- Holds two side plates of a leg-drive housing 32 mm apart along the front edge, and keeps them aligned.
- Datum: the joint's axis for distances along the leg, the housing's front plane for depth. Every hole in the plates lies 8 behind that plane.
- M4 tie screws cross at 52 and 176. Dowels of 5 mm cross at 65 and 163.
- In half of the housings an M6 cam stud crosses at 134 and squeezes the plates with 4 kN.
- Up to 55 N m passes from plate to plate through the dowels.
- A circuit board starts 14.5 behind the front plane. Its sockets at 84, 100 and 114 along the leg must be reached from the front.
- Keep outside a 65 mm radius round the joint, and within 184 along the leg.
- 240 a year; one version for left and right.

Three solid blocks stand where screws, dowels and stud cross, joined by a thin web so that they go in as one piece. It is milled from 6061-T6 flat bar.

The blocks are 14 mm deep, which leaves 0.5 mm to the board. The end blocks are 26 mm long and hold a screw and a dowel each. The middle one is 14 mm long round the stud's 6.4 mm hole. Its net area is 164 mm², so 4 kN gives 24 MPa.

The dowels are 98 mm apart, so 55 N m puts 560 N on each. Their holes run through all 32 mm and are reamed in a jig with the screw holes, so one dowel lines up both plates.

The web is 2.5 mm thick. A 54 x 25 mm window in it, from 72 to 126 mm along the leg, opens the way to the three sockets. But for a 0.4 mm lead-in at one end of each dowel hole, the beam is symmetrical between the plates, and it turns over for the other side.

CAD program (build123d, mm):

```python
"""Front beam. The origin is on the joint's axis: X to the rear, with the housing's front plane at X = -63; -Y along the leg; Z from plate to plate, with 0 on the outer face of one."""

import math
from functools import cache
from build123d import *

DISC_R = 63
MODULE_T = 60
PLATE_T = 14
OUTER_Z = MODULE_T - PLATE_T
BEAM_X, BEAM_REAR = -55, -49
BEAM_BLOCKS = ((-71, -45), (-141, -127), (-183, -157))
BEAM_WEB, BEAM_RAIL = 2.5, 3.5
TIE_SCREWS = ((BEAM_X, -52), (BEAM_X, -176))
DOWELS = ((BEAM_X, -65), (BEAM_X, -163))
BAR_X = -31
JAW_Y = -134
SKEWER_PITCH = 48
SKEWERS = tuple((BAR_X + x * SKEWER_PITCH / 2, JAW_Y) for x in (-1, 1))
UP, DOWN = (0, 0, 1), (0, 0, -1)
CLEAR = {2.5: 2.9, 3: 3.4, 4: 4.5, 5: 5.5, 6: 6.4, 8: 8.4, 10: 10.2}


def level(z, points):
    return [(x, y, z) for x, y in points]


def runs(corners, closed=False):
    """The straights and arcs of a line through corners (x, y) or (x, y, radius)."""
    spots, edges, ends = [Vector(*c[:2]) for c in corners], [], []
    for k, (corner, spot) in enumerate(zip(corners, spots)):
        if len(corner) < 3 or not corner[2]:
            ends.append((spot, spot, None))
            continue
        back, on = (spots[k - 1] - spot).normalized(), (spots[(k + 1) % len(spots)] - spot).normalized()
        half = math.radians(back.get_angle(on)) / 2
        a, b = (spot + way * (corner[2] / math.tan(half)) for way in (back, on))
        ends.append((a, b, Edge.make_three_point_arc(a, spot + (back + on).normalized() * corner[2] * (1 / math.sin(half) - 1), b)))
    for (_, leave, arc), following in zip(ends, ends[1:] + [ends[0] if closed else None]):
        edges += [arc] if arc else []
        if following and (following[0] - leave).length > 1e-6:
            edges.append(Edge.make_line(leave, following[0]))
    return edges


def outline(*corners, mode=Mode.ADD):
    """Sketch: a polygon whose corners may be rounded."""
    add(Face(Wire(runs(corners, closed=True))), mode=mode)


def span(x0, x1, y0, y1, r=0, mode=Mode.ADD):
    """Sketch: a rectangle between limits."""
    outline((x0, y0, r), (x1, y0, r), (x1, y1, r), (x0, y1, r), mode=mode)


def revolved(profile):
    """A solid about Z from (radius, z) or (radius, z, chamfer)."""
    spots, rim = [Vector(p[0], 0, p[1]) for p in profile], []
    for k, (p, spot) in enumerate(zip(profile, spots)):
        rim += [spot + (spots[i % len(spots)] - spot).normalized() * p[2] for i in (k - 1, k + 1)] if len(p) > 2 and p[2] else [spot]
    return Solid.revolve(Face(Wire.make_polygon(rim)), 360, Axis.Z)


def holes(at, way, *steps, lead=0, point=0):
    """Holes from the points along way, in steps of (diameter, depth), with a lead-in chamfer and the drill's point."""
    profile, top = [(0, 0), (steps[0][0] / 2 + lead, 0)], lead
    for d, depth in steps:
        profile += [(d / 2, top)] * bool(top) + [(d / 2, depth)]
        top = depth
    tool = revolved(profile + [(0, top + point)])
    add([tool.moved(Plane(p, z_dir=way).location) for p in at], mode=Mode.SUBTRACT)


@cache
def make_front_beam():
    """Three blocks on a web hold the side plates apart; the board's sockets are reached through its window."""
    with BuildPart() as beam:
        with BuildSketch(Plane.XY.offset(PLATE_T)):
            span(-DISC_R, BEAM_WEB - DISC_R, BEAM_BLOCKS[-1][0], BEAM_BLOCKS[0][1])
            for y0, y1 in BEAM_BLOCKS:
                span(-DISC_R, BEAM_REAR, y0, y1)
        extrude(amount=OUTER_Z - PLATE_T)
        with BuildSketch(Plane.YZ.offset(-DISC_R)):
            span(BEAM_BLOCKS[1][1] + 1, BEAM_BLOCKS[0][0] - 1, PLATE_T + BEAM_RAIL, OUTER_Z - BEAM_RAIL, 7.5)
        extrude(amount=BEAM_WEB, mode=Mode.SUBTRACT)
        holes(level(PLATE_T, TIE_SCREWS), UP, (CLEAR[4], OUTER_Z - PLATE_T))
        holes(level(PLATE_T, SKEWERS[:1]), UP, (CLEAR[6], OUTER_Z - PLATE_T))
        holes(level(OUTER_Z, DOWELS), DOWN, (5, OUTER_Z - PLATE_T), lead=0.4)
    return beam.part


result = make_front_beam()
```
